In a flameproof cable gland, epoxy putty sets round a 16.2 mm bundle of cores, and this sleeve holds the putty so that the plug can be drawn out for inspection and laid bare. Measured from the gland's shoulder, it lies in a brass chamber that widens evenly from 23.4 mm at 4.5 to 27 mm at 30, ahead of which the body's bore is 20 mm; from the rear comes a brass spigot, 22 mm across its nose at 25, widening to a 24 mm barb from 27 to 28, then a 22.4 mm neck up to a pilot face at 30.5. It must come out with the spigot and leave no path for flame at 62 bar between -60 and +80 °C. Yearly need: 20,000.

Epoxy putty doesn't bond to silicone, so the sleeve can be peeled off a cured plug. It is compression moulded and parted at its end faces, away from the sealing surface.

The outside copies the chamber's taper and so seats without a gap. Three ribs, 0.4 mm high, add squeeze: about 17% of the wall over the putty and 23% over the barb. Shrinkage at -60 °C takes back only about 0.05 mm. The sleeve stops 1 mm short of the chamber's floor and 0.5 mm short of the pilot, which gives the displaced rubber somewhere to go.

A bead of 22.2 mm bore grips the neck and locks 0.8 mm deep behind the barb. It is 2.4 mm thick, while the gap between barb and chamber is about 1.5 mm at most, so it can't slip off as the spigot is drawn.

The bore widens from 20 mm at the front to 22 at the spigot's nose, which keys the plug against moving forward.

The model, in build123d:

```python
"""Compound pot."""

from math import radians, tan
from build123d import *

ENTRY_BORE = 20
ENTRY_L = 33
CHAMBER_D, CHAMBER_FLOOR, CHAMBER_LEAD = 27, 4.5, 0.4
REGISTER_L, CHAMBER_ANGLE = 3, 4  # a plain mouth centres the spigot, a taper seats the pot and lets it go
PILOT_L = 2.5
NECK_D, NECK_L = 22.4, 2.5  # the groove for the pot's bead
BARB_D, BARB_L, NOSE_D, NOSE_LEAD = 24, 1, 22, 2
BARB_AT = PILOT_L + NECK_L
NOSE_L = BARB_AT + BARB_L + NOSE_LEAD
POT_FROM, POT_TO = CHAMBER_FLOOR + 1, ENTRY_L - REGISTER_L  # room at both ends for the squeezed rubber
CUFF_STRETCH = 0.2  # the bead is this much smaller than the spigot's neck
POT_RIBS = [10, 18, ENTRY_L - BARB_AT - BARB_L / 2]  # two press on the plug, one on the spigot's barb
POT_RIB_L, POT_RIB_H = 1.6, 0.4


def half_section(*outline):
    """Adds the outline, right of the axis, to the open sketch."""
    return Polygon(*[(d / 2, z) for d, z in outline], align=None)


def corners(sketch, *places):
    """The sketch's vertices at these (diameter, z)."""
    return [sketch.vertices().sort_by_distance((d / 2, z))[0] for d, z in places]


def chamber_d(z):
    return CHAMBER_D - 2 * tan(radians(CHAMBER_ANGLE)) * (POT_TO - z)


bead_d, bead_from = NECK_D - CUFF_STRETCH, ENTRY_L - BARB_AT
with BuildPart() as pot:
    with BuildSketch(Plane.XZ) as section:  # tapered sleeve; its cuff has a bead that locks behind the spigot's barb
        half_section(
            (ENTRY_BORE, POT_FROM), (chamber_d(POT_FROM), POT_FROM), (CHAMBER_D, POT_TO), (bead_d, POT_TO),
            (bead_d, bead_from), (BARB_D, bead_from), (BARB_D, bead_from - BARB_L), (NOSE_D, ENTRY_L - NOSE_L))
        chamfer(corners(section, (chamber_d(POT_FROM), POT_FROM), (bead_d, POT_TO)), CHAMBER_LEAD)
        with Locations([(chamber_d(z) / 2, z) for z in POT_RIBS]):  # sealing ribs
            Ellipse(POT_RIB_H, POT_RIB_L / 2)
    revolve()

result = pot.part
```
